- Carries one motor phase out of a drone's speed controller: 87 A at the crest continuously, 190 A for seconds.
- Datum: the middle of the case's seam, z up, y rearward.
- Inside, it is soldered to the underside of a circuit board at z = 3.2, on a pad from y = -28.5 to -38.
- It leaves through the front wall, y = -68 to -64.8, in a rubber grommet that reaches inward to y = -61. There its top lies at z = -2.
- Outside, an M4 screw at y = -80.5 clamps a ring terminal on its top. A nut and a plastic seat lie under it at z = -3.5.
- Neighbouring phases are 10.5 mm away, with a 1.5 mm barrier between.
- Three per controller, 9,000 a year; damp air outside.

The barriers leave 9 mm for each phase, so the bar is 8 mm wide. The seat lies 1.5 mm under the bar's top, which fixes its thickness. That gives 12 mm² of copper: 87 A at the crest is 62 A effective, or 5 A/mm², and the whole bar loses about 0.3 W.

The board lies 5.2 mm above the outlet, so a joggle of 45 degrees brings the bar down just in front of the solder pad. Its inside bends have a radius of 1.5 mm, equal to the thickness, which soft copper takes without cracking. From there the bar runs straight through the wall to y = -85. A 4.5 mm hole passes the screw.

At 9,000 a year a progressive die pays: it pierces and blanks the strip, and the joggle is formed after. Tinning helps the solder joint and protects the terminal from damp.

CAD program (FreeCAD, mm):

```python
"""Phase bar. Its foot is soldered under the power board; a joggle of 45 degrees brings it down to the grommet in the front wall."""

from math import radians, tan
import FreeCAD as App
import Part
from FreeCAD import Vector

CLEAR = {2.5: 2.9, 3: 3.4, 4: 4.5, 5: 5.5, 6: 6.6}
POWER_TOP = 5.2
POWER_T = 2
POWER_Z = POWER_TOP - POWER_T
BAR_W, BAR_T, BAR_BEND_R, BAR_FOOT, BAR_TOP, BAR_END, TERMINAL_Y = 8, 1.5, 1.5, (-38, -28.5), -2, -85, -80.5
BAR_DROP, BAR_MITRE = POWER_Z - BAR_TOP, tan(radians(45 / 2))

knee, shift = BAR_FOOT[0], BAR_T * BAR_MITRE
top = [(BAR_FOOT[1], POWER_Z), (knee, POWER_Z), (knee - BAR_DROP, BAR_TOP), (BAR_END, BAR_TOP)]
under = [(y + shift * (0 < k < 3), z - BAR_T) for k, (y, z) in enumerate(top)]

side = [Vector(-BAR_W / 2, y, z) for y, z in top + under[::-1]]
bar = Part.Face(Part.makePolygon(side + side[:1])).extrude(Vector(BAR_W, 0, 0))
for corners, radius in (((top[1], under[2]), BAR_BEND_R + BAR_T), ((top[2], under[1]), BAR_BEND_R)):
    edges = [e for e in bar.Edges
             if any(e.CenterOfMass.distanceToPoint(Vector(0, y, z)) < 0.01 for y, z in corners)]
    bar = bar.makeFillet(radius, edges)
bar = bar.cut(Part.makeCylinder(CLEAR[4] / 2, BAR_T + 2, Vector(0, TERMINAL_Y, BAR_TOP - BAR_T - 1)))

result = bar
Part.show(result)
```
